- Four cables (two of 5 mm, two of 4.5 mm) pass through the hollow input shaft of a gear reducer in a robot's forearm. The shaft spins round them at up to 4,000 rpm, and this part keeps them off it.
- Datum: the reducer's front face; depth counts into the reducer.
- Shaft bore: 29 mm, from depth 3 to 114 mm.
- Front recess: 41 mm diameter, open to the shaft's end.
- Four M3 threads, 6 mm deep, on a 49 mm circle in the front face, which turns with the forearm.
- Plugs of 12 × 13 mm must pass through, one at a time.
- The cables twist by ±200° inside.
- Dry, some grease mist. 1,000 a year.

The room between a 29 mm spinning bore and the plugs that must pass is small. A 12 × 13 mm plug measures 17.7 mm across its corners. A tube of 27 mm outside and 23 mm bore passes it and keeps 1 mm of air to the shaft all round.

It is held at one end only, so that end must set it straight. A 58 mm flange, 3 mm thick, lies on the reducer's face under four M3 screws. Behind it a collar of 40.97 mm centres the tube in the 41 mm recess. The collar is 2 mm long and so stops 1 mm short of the spinning shaft.

The tube reaches to 121.5 mm, 7.5 mm past the shaft's end, so the cables leave it clear of the moving edge.

The tube's own edges must spare the cables too. It turns with the forearm, by up to 200° each way, against cables that are held beyond its rear end. A plain 0.5 mm chamfer at each mouth of the bore would chafe them with its corners. So both mouths are rounded to a 1 mm radius and left smooth; the 2 mm wall has room for that.

It is turned and bored from 6061 bar in one piece, which keeps collar and tube in line.

CAD program (CadQuery, mm):

```python
"""Cable tube."""

import cadquery as cq

LEAD_IN = 0.5
PLAY = 0.03  # off the diameter of a spigot
CLEARANCE = {3: 3.4, 4: 4.5, 5: 5.5, 6: 6.6, 8: 9, 10: 11}
WAVE_BEARING = (40, 62, 12)
WAVE_BORE = 29
TUBE_FLANGE, TUBE_CIRCLE, TUBE_WALL, TUBE_LENGTH = 58, 49, 2, 121.5
TUBE_MOUTH = 1  # the radius at both mouths of the bore, left smooth for the cables

flange = TUBE_FLANGE / 2
spigot = (WAVE_BEARING[0] + 1 - PLAY) / 2
tube = (WAVE_BORE - 2) / 2
bore = tube - TUBE_WALL

# (radius, z), with a chamfer on each edge that stands out
CABLE_TUBE = [
    (bore, -3),
    (flange - LEAD_IN, -3),
    (flange, -3 + LEAD_IN),
    (flange, -LEAD_IN),
    (flange - LEAD_IN, 0),
    (spigot, 0),
    (spigot, 2 - LEAD_IN),
    (spigot - LEAD_IN, 2),
    (tube, 2),
    (tube, TUBE_LENGTH - LEAD_IN),
    (tube - LEAD_IN, TUBE_LENGTH),
    (bore, TUBE_LENGTH),
]

guard = (
    cq.Workplane("XZ")
    .polyline(CABLE_TUBE)
    .close()
    .revolve(360, (0, 0, 0), (0, 1, 0))
    # the smallest circles are the bore's mouths
    .edges("%CIRCLE")
    .edges(cq.selectors.RadiusNthSelector(0))
    .fillet(TUBE_MOUTH)
)

# screws
guard = (
    guard.faces("<Z")
    .workplane(origin=(0, 0, -3))
    .polarArray(TUBE_CIRCLE / 2, 45, 360, 4)
    .hole(CLEARANCE[3])
)

result = guard
```
